A bearing heater's keys are pressed through a clear, unpierced film that keeps grease out. This part joins the film to the aluminium keypad plate and keeps it off the keys. Positions are from the plate's centre (across, up).

- Film: 99 × 105 mm, corners of 5 mm radius. Plate: 103 × 110 mm.
- Six key caps, flush with the plate, in 13.1 mm holes at 0 and ±26.5 across, −1 and −24 up. The film at rest must not touch them; their switches travel 0.25 mm.
- Three lamps in 3.4 mm holes at (−40, 34), (−40, 18) and (35, −35).
- Display pane: 51 × 35 mm, centred at (0, 26), flush with the plate and loose in its opening. This part must hold it. The digits behind fill 41 × 29 mm and must stay clear.
- Greasy fingers, dry room.
- 400 a year.

Film, plate and pane all have to be held by one thin layer, so I choose polyester film with adhesive on both sides. It is cut by laser, since 400 a year do not call for a die.

Its thickness sets the feel of the keys. At 0.25 mm the film lies clear of the caps, and a finger pushes it 0.25 mm to the cap and 0.25 mm more with the switch, 0.5 mm in all. A thicker layer would only stretch the film further.

The outline is the film's, 99 × 105 mm, so the film is backed right to its edge. The key openings are 13.1 mm like the plate's: no adhesive hangs over a cap, and the film can flex over the whole hole.

The display opening is 47 × 31 mm. It shows all the digits and leaves a 2 mm rim stuck to the pane all round, which holds it. The lamp openings are 3.4 mm. The narrowest bond between an opening and the outside is 7.8 mm, beside the left lamps, and keeps grease out.

The part in CadQuery (millimetres):

```python
"""Keypad spacer. The adhesive layer under the film, open at keys, lamps and digits."""

import cadquery as cq

CLEAR = {3: 3.4, 4: 4.5, 5: 5.5, 6: 6.6, 8: 9, 10: 11}
FILM_SIZE = (99, 105)
FILM_R = 5
DISPLAY_SIZE = (47, 31)
DISPLAY_Y = 26
ROW_PITCH = 16
KEY_D = 12.5
KEY_PLAY = 0.6
KEY_GAP = 0.25
KEY_PITCH, KEY_ROWS = 26.5, (-1, -24)
KEYS = [(k * KEY_PITCH, y) for y in KEY_ROWS for k in (-1, 0, 1)]
LAMPS, LAMP_D = [(-40, DISPLAY_Y + ROW_PITCH / 2), (-40, DISPLAY_Y - ROW_PITCH / 2), (35, -35)], 3


spacer = (
    cq.Workplane("XY")
    .rect(*FILM_SIZE)
    .extrude(KEY_GAP)
    .edges("|Z")
    .fillet(FILM_R)
    .faces(">Z")
    .workplane(origin=(0, 0, 0))
    .pushPoints([(0, DISPLAY_Y)])
    .rect(*DISPLAY_SIZE)
    .cutThruAll()
    .pushPoints(KEYS)
    .hole(KEY_D + KEY_PLAY)
    .pushPoints(LAMPS)
    .hole(CLEAR[LAMP_D])
)

result = spacer
```
